Between the arc chute and the spring mechanism of each breaker pole we need a screen against hot gas and metal spray. The contact arm has to swing through it.

Sizes are in mm: h from the panel, u from the case centre, x from the pole's centre.

- Chute: cheeks end at u 26. A tab on each, x 8 to 9, h 33 to 37, reaches on to u 23.5 and is there to hold the screen.
- Base ribs: faces at u 24.9, outside x ±8.2, up to h 30.
- Arm: 4 thick, on the centre plane. Fully open, its top edge reaches h 39.9 here.
- Line strap: its top is at h 14.7 here.
- Handle skirt: sweeps past above, at h 54.5.
- Bay: 20.4 wide.

Two go in each breaker, so 400,000 a year. Each fault gives it a short blast of arc heat.

A flat sheet astride the arm does this job. It is 20 mm wide, nearly the full bay, and runs from h 15, just above the strap, to h 53.8, just under the handle's skirt.

The slot for the arm is open at the bottom, so the screen can be fitted over it. It is 5.4 mm wide, which leaves 0.7 mm at each side of the arm: enough to swing, and little for gas to pass. It ends at h 41.3, 1.4 mm above the open arm, and the sheet is whole from there up.

A notch 4.2 mm high in each long edge fits over the chute's 4 mm tabs and fixes the height. The 1 mm thickness fits the 1.1 mm between the chute and the base's ribs, so no fastener is needed near the arc.

Vulcanised fibre insulates and chars where a thermoplastic would melt onto the arm. A steel-rule die cuts the whole outline.

The part in FreeCAD (millimetres):

```python
"""Arc barrier. Between the chute and the mechanism, astride the arm."""

import FreeCAD as App
import Part
from FreeCAD import Vector

PAD = 6
BAY_X = 10.4
STRAP_T = 2.5
STRAP_R = 2
LOOP_TOP = PAD + 2 * (STRAP_T + STRAP_R)
ARM_T = 4
CHUTE_U = (26, 42.5)
CHUTE_X = 8
CHUTE_TOP = 41.3
BAFFLE_T = 1
BARRIER_TOP, BARRIER_TAB_H = 53.8, 35


def mirrored(*corners):
    """Corners of the right half, and those of the left half after them."""
    return [*corners, *[(-a, b) for a, b in reversed(corners)]]


corners = mirrored(
    (BAY_X - 0.4, BARRIER_TOP),
    (BAY_X - 0.4, LOOP_TOP),
    (ARM_T / 2 + 0.7, LOOP_TOP),
    (ARM_T / 2 + 0.7, CHUTE_TOP),
)
points = [Vector(x, CHUTE_U[0], z) for x, z in corners]
face = Part.Face(Part.makePolygon(points + points[:1]))
part = face.extrude(Vector(0, -BAFFLE_T, 0))

# Round all corners of the outline
corner_edges = [e for e in part.Edges if e.BoundBox.YLength > BAFFLE_T / 2]
part = part.makeFillet(1, corner_edges)

# Notches in both sides
notch_x, notch_z = 2 * (BAY_X - CHUTE_X + 0.1), 4.2
for x in (-BAY_X, BAY_X):
    corner = Vector(x - notch_x / 2, CHUTE_U[0] - BAFFLE_T - 1, BARRIER_TAB_H - notch_z / 2)
    part = part.cut(Part.makeBox(notch_x, BAFFLE_T + 2, notch_z, corner))

result = part
Part.show(result)
```
